This is the backbone of a horizontal arm that slides forward out of its carriage and carries a lifting head at its nose. Datum: x 0 on the guide rail's centreline, y 0 at the nose, z 0 at the arm's underside.

- Guide rail, 12 wide, below a seat at z 6: ten M3 screws, y 41.5 to 266.5 at 25.
- Head drive's housing at y 18.5 and tail cap at y 289: M3 at x -22 and -12, z 9. The housing's rear face is at y 20; this part's end stands in a groove there, 1.5 deep and 6.06 high (z 5.97 to 12.03), which squares the head to the arm.
- Belt motor's plate at x 7.5: M3 at y 254 and 279. The motor's underside is at z 12.1.
- Cover at x -27: M3 at y 154 and 254.
- M3 sensor threads at (0, 24.5) and (-22.5, 38); a lead passes at (-25, 54).
- Cable chain anchor on top, screwed from below at x -23, y 189 and 198.

At full reach the carriage grips from y 240 back. The head weighs 8 N and can push up with 60 N at y 8 if it jams. Forty a year.

The rail's seat at z 6 and the motor at 12.1 leave room for a flat bar 6 thick. I make it 34.5 wide, from the cover to the motor plate, and 270.5 long, milled from 6061-T6.

The jam is the worst load: 60 N x 232 mm is 14 N m at the carriage's edge. A rail hole lies there, so the section is 31.5 x 6 and its modulus 189 mm³. That gives 74 MPa even if the steel rail carries nothing, well below the alloy's yield of about 275. Under the head's own weight, bar and rail (steel, 12 x 8) bend by about 0.23 mm, taken as two loose bars.

All the neighbours bolt straight to this bar, so the arm needs no other frame. The threads in its edges lie at mid thickness, which leaves 1.5 mm above and below an M3. The sensor's lead gets a slot open to the side, so it can be laid in with its plug already fitted. The cross holes are drilled in a jig after milling from both sides.

The part in FreeCAD (millimetres):

```python
"""Spine."""

import FreeCAD as App
import Part
from FreeCAD import Vector

RIGHT = Vector(1, 0, 0)
LEFT = Vector(-1, 0, 0)
BACK = Vector(0, 1, 0)
FRONT = Vector(0, -1, 0)
UP = Vector(0, 0, 1)
PITCH = {3: 0.5, 4: 0.7, 5: 0.8}
CLEAR = {3: 3.4, 4: 4.5, 5: 5.5}
SHEET = 1.5  # thickness and inner bend radius of folded pieces
ARM_SIDE = 57
ARM_L = 292
TAIL_T = 3
ARM_IN = ARM_SIDE / 2 - SHEET
COVER_LEFT_Y = (154, 254)
Z_HOUSING_Y = 20  # rear face
SPINE_X, SPINE_Z, SPINE_FIX_X = (-ARM_IN, 7.5), (6, 12), (-22, -12)
SPINE_Y = Z_HOUSING_Y - 1.5
SPINE_MID = sum(SPINE_Z) / 2
Y_RAIL_Y = 154
Y_RAIL_HOLES = [25 * (k - 4.5) for k in range(10)]
Y_PLATE_FIX_Y = (254, 279)
FINGER_X = (19.5, 26)
Y_SENSOR, Z_SENSOR, Y_SENSOR_LEAD = (-22.5, 38), (0, 24.5), (-25, 54)
CHAIN_IN = 5
CHAIN_TAB = 2
CHAIN_MID = CHAIN_TAB + CHAIN_IN / 2
Y_CHAIN_R = 15
ANCHOR_X = (0.5 - ARM_IN, FINGER_X[0] - 2 * (CHAIN_MID + Y_CHAIN_R))
ANCHOR_FIX_Y = (189, 198)


def slot(x, y, z, length, width, height):
    """An upright slot along x, centred on x and y, with its overall length."""
    r = width / 2
    c = length / 2 - r
    a, b = Vector(x - c, y - r, z), Vector(x + c, y - r, z)
    d, e = Vector(x + c, y + r, z), Vector(x - c, y + r, z)
    edges = [
        Part.LineSegment(a, b).toShape(),
        Part.Arc(b, Vector(x + c + r, y, z), d).toShape(),
        Part.LineSegment(d, e).toShape(),
        Part.Arc(e, Vector(x - c - r, y, z), a).toShape(),
    ]
    return Part.Face(Part.Wire(edges)).extrude(Vector(0, 0, height))


def drill(shape, points, way, d, depth):
    return shape.cut([Part.makeCylinder(d / 2, depth, Vector(*p), way) for p in points])


def tap(shape, points, way, thread, depth):
    """Blind threads, with the core hole two pitches deeper."""
    shape = drill(shape, points, way, thread, depth)
    return drill(shape, points, way, thread - PITCH[thread], depth + 2 * PITCH[thread])


ANCHOR_FIX = [(sum(ANCHOR_X) / 2, y) for y in ANCHOR_FIX_Y]

thick, tail = SPINE_Z[1] - SPINE_Z[0], ARM_L - TAIL_T
spine = Part.makeBox(SPINE_X[1] - SPINE_X[0], tail - SPINE_Y, thick, Vector(SPINE_X[0], SPINE_Y, SPINE_Z[0]))
# the Y sensor's lead is laid in from the side
spine = spine.cut(slot(SPINE_X[0], Y_SENSOR_LEAD[1], SPINE_Z[0], 9, 7, thick))
spine = drill(spine, [(0, Y_RAIL_Y + y, SPINE_Z[0]) for y in Y_RAIL_HOLES] + [(*p, SPINE_Z[0]) for p in (Y_SENSOR, Z_SENSOR)], UP, 3, thick)
spine = drill(spine, [(*p, SPINE_Z[0]) for p in ANCHOR_FIX], UP, CLEAR[3], thick)
spine = tap(spine, [(x, SPINE_Y, SPINE_MID) for x in SPINE_FIX_X], BACK, 3, 8.5)
spine = tap(spine, [(x, tail, SPINE_MID) for x in SPINE_FIX_X], FRONT, 3, 8.5)
spine = tap(spine, [(SPINE_X[1], y, SPINE_MID) for y in Y_PLATE_FIX_Y], LEFT, 3, 7)
spine = tap(spine, [(SPINE_X[0], y, SPINE_MID) for y in COVER_LEFT_Y], RIGHT, 3, 8)

result = spine
Part.show(result)
```
